A small quadcopter stands on two of these, one on each side, running fore and aft. Each is held against a flat bracket face that leans 11° from the vertical, its top towards the aircraft. Measured up that face from the floor, two M2 tapped holes lie at 67 and 74 mm on the skid's centre line. The face is 16.5 mm wide and backs the skid from about 60 mm upwards; the frame's underside closes the space at 80 mm. The floor contacts of the two skids are to be about 105 mm apart, and the aircraft should stand as firmly fore and aft. In a level drop each skid takes 89 N straight up at the floor. Landings are on open ground, in dry weather. 4,000 a year.

A flat piece is enough, because the bracket gives the lean. Routed glass-epoxy sheet, 2.4 mm thick, needs no mould and springs back after a landing.

The leg is 15 mm wide and 79 mm tall. Since it leans, the floor's 89 N acts 12 mm outside the lower screw hole, where the section is weakest: (15 − 2.2) × 2.4² / 6 = 12.3 mm³. That gives 87 MPa if the leg stays straight, and some 150 MPa with its bending counted, under half of what the laminate bears. No window cuts the leg's upper part. A sideways push is worse: some 74 N outward at the foot breaks it there.

Buckling sets the thickness. In 1.6 mm sheet the 89 N would give 195 MPa, which the laminate bears, but the leg would not stay straight. Held at the lower hole and free to slide at the foot, it would buckle outward at π² × 22,000 × (15 × 1.6³ / 12) / (4 × 67²) = 62 N; the wider truss adds only some 10 N. At 2.4 mm the leg buckles at 209 N, and the 89 N bends it to 87 / (1 − 89 / 209), the 150 MPa above. The thicker sheet costs some 3 g a skid.

Below, the leg spreads into a truss with a 66 mm base, opened by three windows to save mass. Thin runners carry on to round 8 mm toes, 107 mm between centres, which matches the track. The leg meets the truss in 6 mm radii, and the other corners have the router's 0.8 mm. A 2.2 mm hole sits at the front of the truss.

The part in build123d (millimetres):

```python
"""Skid, drawn lying flat: x forward, y up from the floor.

The two functions use the aircraft's axes instead: y outward from its middle, z up from the floor.
"""

from math import cos, radians, sin, tan
from build123d import *

ARM_Z = 84
M2_CLEAR = 2.2
CUTTER_R = 0.8  # least inside radius of the routed sheet pieces
CLAMP_H = 4.5
PLATE_T = 1
LOWER_PLATE_Z = ARM_Z - CLAMP_H - PLATE_T
SKID_T, SKID_LEAN, SKID_Y = 2.4, 11, 53.6  # in 1.6 sheet the leg would buckle in a drop
SKID_H, LEG_W = 79, 15
TRUSS_L, TRUSS_FRONT_H, TRUSS_REAR_H = 66, 28, 51
RUNNER_LOW, RUNNER_HIGH = 2.5, 6
LEG_BLEND_R = 6
TOE_X, TOE_D = 53.5, 8
SKID_WINDOWS = [[(-2, 31), (-2, 22.5), (3, 20.5), (6, 15.5), (21, 11.5)],
                [(-7, 39), (-23, 11), (-13, 14), (-7, 23)],
                [(18, 3), (10.5, 10.5), (-13, 10.5), (-17, 3)]]
TRUSS_HOLE = (22, 8.5)
SKID_LIFT = SKID_T / 2 * sin(radians(SKID_LEAN))


def skid_inside(z):
    """The y of a skid's inner face at height z."""
    return SKID_Y - SKID_T / 2 / cos(radians(SKID_LEAN)) - (z - SKID_LIFT) * tan(radians(SKID_LEAN))


def skid_height(y, z):
    """How far up the skid the place (y, z) lies."""
    return (SKID_Y - y) * sin(radians(SKID_LEAN)) + (z - SKID_LIFT) * cos(radians(SKID_LEAN))


BRACKET_Y = skid_inside(LOWER_PLATE_Z)
SKID_SCREW_DOWN = (6, 13)  # along the leg, from the bracket's upper corner
SKID_HOLE_HS = [skid_height(BRACKET_Y, LOWER_PLATE_Z) - down for down in SKID_SCREW_DOWN]

foot, leg = TRUSS_L / 2, LEG_W / 2
with BuildPart() as skid:
    with BuildSketch() as outline:
        Polygon((-foot, 0), (foot, 0), (foot, RUNNER_LOW), (TOE_X, RUNNER_LOW), (TOE_X, RUNNER_HIGH), (foot, RUNNER_HIGH), (leg, TRUSS_FRONT_H), (leg, SKID_H),
                (-leg, SKID_H), (-leg, TRUSS_REAR_H), (-foot, RUNNER_HIGH), (-TOE_X, RUNNER_HIGH), (-TOE_X, RUNNER_LOW), (-foot, RUNNER_LOW), align=None)
        with Locations((TOE_X, TOE_D / 2), (-TOE_X, TOE_D / 2)):
            Circle(TOE_D / 2)
        for window in SKID_WINDOWS:
            Polygon(*window, align=None, mode=Mode.SUBTRACT)
        knees = [(leg, TRUSS_FRONT_H), (-leg, TRUSS_REAR_H)]
        at_knee = lambda v: (round(v.X, 2), round(v.Y, 2)) in knees
        fillet([v for v in outline.vertices() if abs(v.X) < TOE_X and not at_knee(v)], CUTTER_R)
        fillet([v for v in outline.vertices() if at_knee(v)], LEG_BLEND_R)
        with Locations(TRUSS_HOLE, *[(0, h) for h in SKID_HOLE_HS]):
            Circle(M2_CLEAR / 2, mode=Mode.SUBTRACT)
    extrude(amount=SKID_T)

result = skid.part
```
